This block tops a drone's spinning-disc nozzle. It holds the motor's barrel and leads liquid past it. Origin: motor axis, on the barrel's top face; z up.

- Barrel: 43 mm across, M3 tie screws at (0, ±16.8). The motor lead's round plug, under 7 mm, comes down at (-4, 9.5).
- Bracket: a channel 22 mm deep, its web on either y side. Its back flange is at x = -35.6 and its lower edge at z = 16.2, stepping up to z = 28 from x = -14 outward. M4 bolts cross at x = -29.5, z = 22 and 39.5.
- Delivery pipe: 7.4 mm, upright at x = 31, ending at z = 2.5. Its 1 mm O-ring sits 2 mm below that end in a 6 mm groove.
- Hose fitting from above and bleed valve at the back: M10 x 1, stems 8 long. Check valve: 8 x 12 mm, after the bleed port.

4 L/min at 3 bar, fertiliser; 50 N knocks at the disc. 1,000 a year.

One straight passage does most of the work. It is drilled from the back at z = 8, and steps down from the bleed valve's thread to 8 mm for the check valve, then to 6.8 mm. The flow pushes the valve against that last step. The hose's feed drops in at x = -19, between bleed port and valve, so air can escape ahead of the valve.

I mill it from acetal bar, which cuts cleanly and takes up little water. The crossing bores would need several sliding cores in a mould, too much for 1,000 a year.

A tenon 24 x 22 mm fills the depth of the bracket's channel. It leaves 3.2 mm between the feed's thread and the bolts. The lead's 7 mm hole passes 2 mm beside the valve's bore.

The pipe enters a 7.5 mm seat in a boss that hangs 3 mm below the face. It squeezes the O-ring by a quarter, and a chamfer at its mouth lets the ring in.

The part in OpenSCAD (millimetres):

```openscad
/* Nozzle head. The liquid comes down the tenon, passes the bleed valve's port and only then the check valve, and goes over the motor to the pipe.
The brief's origin, on the motor's axis at the barrel's top face, lies here at (-13, 0, -177); the axes run the same way. */

$fn = 96;
eps = 0.01;

SIDES = [-1, 1];  // left and right, or front and rear
STEM_W = 22;
BRACKET_WALL = 3;
NOZZLE_X = -13;
PIPE_X = 18;
PIPE_BOSS_D = 12;
PIPE_BOSS_H = 3;
PIPE_SEAT_D = 7.5;
PIPE_SEAT = 6;
SEAT_LEAD_IN = 0.5;
TENON_XS = [-48, -24];
TENON_TOP = -132;
TENON_BOLT_X = -42.5;
TENON_BOLT_ZS = [-137.5, -155];
FEED_X = -32;
VALVE_THREAD = 10;
VALVE_STEM = 8;
CHECK_D = 8;
CHECK_XS = [-27, -15];
DOME_D = 31;
DOME_TOP = -150;
LUG_TOP = -161;
HEAD_FLANGE_D = 42;
HEAD_FLANGE_TOP = -168;
PASSAGE_Z = -169;
HEAD_BACK = -50;
BARREL_TOP = -177;
TIE_R = 16.8;
PITCH = 1;  // M10 fine
CLEARANCE_M3 = 3.4;
CLEARANCE_M4 = 4.5;

BRACKET_DEPTH = STEM_W / 2 + BRACKET_WALL;
NOZZLE_LEAD = [NOZZLE_X - 4, 9.5];
NOZZLE_LEAD_HOLE = 7;  // the lead's round, sealed plug reaches down this hole to the motor
TIE_SCALLOP_D = 11;
TIE_SCALLOP_OUT = 1.8;
HEAD_SEAT = [PIPE_X, 0, BARREL_TOP - PIPE_BOSS_H];

half = STEM_W / 2;

// The children as one outline, with its inside corners rounded for the cutter.
module merged(radius) {
    offset(r = -radius) offset(r = radius) children();
}

module disc(d) {
    translate([NOZZLE_X, 0]) circle(d = d);
}

module lug() {
    back_r = 2;
    front_r = 6.5;
    front_half = 7;
    hull() {
        for (side = SIDES)
            translate([HEAD_BACK + back_r, side * (BRACKET_DEPTH - back_r)]) circle(r = back_r);
        polygon([
            [NOZZLE_X - 4, -BRACKET_DEPTH], [NOZZLE_X + 8, -front_half],
            [NOZZLE_X + 8, front_half], [NOZZLE_X - 4, BRACKET_DEPTH]
        ]);
    }
    hull() {
        translate([NOZZLE_X - 4, -front_half]) square([12, 2 * front_half]);
        for (side = SIDES)
            translate([PIPE_X + 7 - front_r, side * (front_half - front_r)]) circle(r = front_r);
    }
}

module web() {
    translate([FEED_X, -half]) square([NOZZLE_X - FEED_X, STEM_W]);
}

// An outline raised from the barrel's top face.
module tier(top) {
    translate([0, 0, BARREL_TOP]) linear_extrude(top - BARREL_TOP) merged(5.5) children();
}

module tenon() {
    r = 1.5;
    translate([0, 0, LUG_TOP - eps])
        linear_extrude(TENON_TOP - LUG_TOP + eps)
            offset(r = r) offset(delta = -r)
                translate([TENON_XS[0], -half]) square([TENON_XS[1] - TENON_XS[0], STEM_W]);
}

// A hole of full diameter to depth, going up from its mouth.
module flat_bore(d, depth) {
    translate([0, 0, -eps]) cylinder(d = d, h = depth + eps);
}

// A blind hole that ends in the drill's point.
module blind_bore(d, depth) {
    r = d / 2;
    rotate_extrude()
        polygon([[0, -eps], [r, -eps], [r, depth], [0, depth + r / tan(59)]]);
}

// A blind thread, its drill going three pitches further on.
module tapped_bore(d, depth) {
    flat_bore(d, depth);
    blind_bore(d - PITCH, depth + 3 * PITCH);
}

module through_hole(d, length) {
    translate([0, 0, -eps]) cylinder(d = d, h = length + 2 * eps);
}

// The chamfer at a seat's mouth that lets the O-ring in.
module lead_in(d) {
    r = d / 2;
    translate([0, 0, -eps])
        cylinder(r1 = r + SEAT_LEAD_IN + eps, r2 = r, h = SEAT_LEAD_IN + eps);
}

module nozzle_head_bores() {
    translate([HEAD_BACK, 0, PASSAGE_Z]) rotate([0, 90, 0]) {
        tapped_bore(VALVE_THREAD, VALVE_STEM + 2);
        blind_bore(CHECK_D, CHECK_XS[1] - HEAD_BACK);
        blind_bore(6.8, PIPE_X - HEAD_BACK + 1);
    }
    translate([FEED_X, 0, TENON_TOP]) rotate([180, 0, 0]) {
        flat_bore(6, TENON_TOP - PASSAGE_Z);
        tapped_bore(VALVE_THREAD, VALVE_STEM + 2);
    }
    translate(HEAD_SEAT) {
        flat_bore(PIPE_SEAT_D, PIPE_SEAT);
        flat_bore(5, PASSAGE_Z - HEAD_SEAT[2]);
        lead_in(PIPE_SEAT_D);
    }
    for (z = TENON_BOLT_ZS)
        translate([TENON_BOLT_X, half, z]) rotate([90, 0, 0]) through_hole(CLEARANCE_M4, STEM_W);
    for (side = SIDES)
        translate([NOZZLE_X, side * TIE_R, BARREL_TOP])
            through_hole(CLEARANCE_M3, HEAD_FLANGE_TOP - BARREL_TOP);
    translate([NOZZLE_LEAD[0], NOZZLE_LEAD[1], BARREL_TOP])
        through_hole(NOZZLE_LEAD_HOLE, DOME_TOP - BARREL_TOP);
}

difference() {
    union() {
        tier(HEAD_FLANGE_TOP) {
            lug();
            disc(HEAD_FLANGE_D);
        }
        tier(LUG_TOP) {
            lug();
            disc(DOME_D);
        }
        tier(DOME_TOP) {
            web();
            disc(DOME_D);
        }
        tenon();
        translate(HEAD_SEAT) cylinder(d = PIPE_BOSS_D, h = PIPE_BOSS_H + eps);
    }
    for (side = SIDES)
        translate([NOZZLE_X, side * (TIE_R + TIE_SCALLOP_OUT), HEAD_FLANGE_TOP])
            cylinder(d = TIE_SCALLOP_D, h = DOME_TOP - HEAD_FLANGE_TOP + eps);
    nozzle_head_bores();
}
```
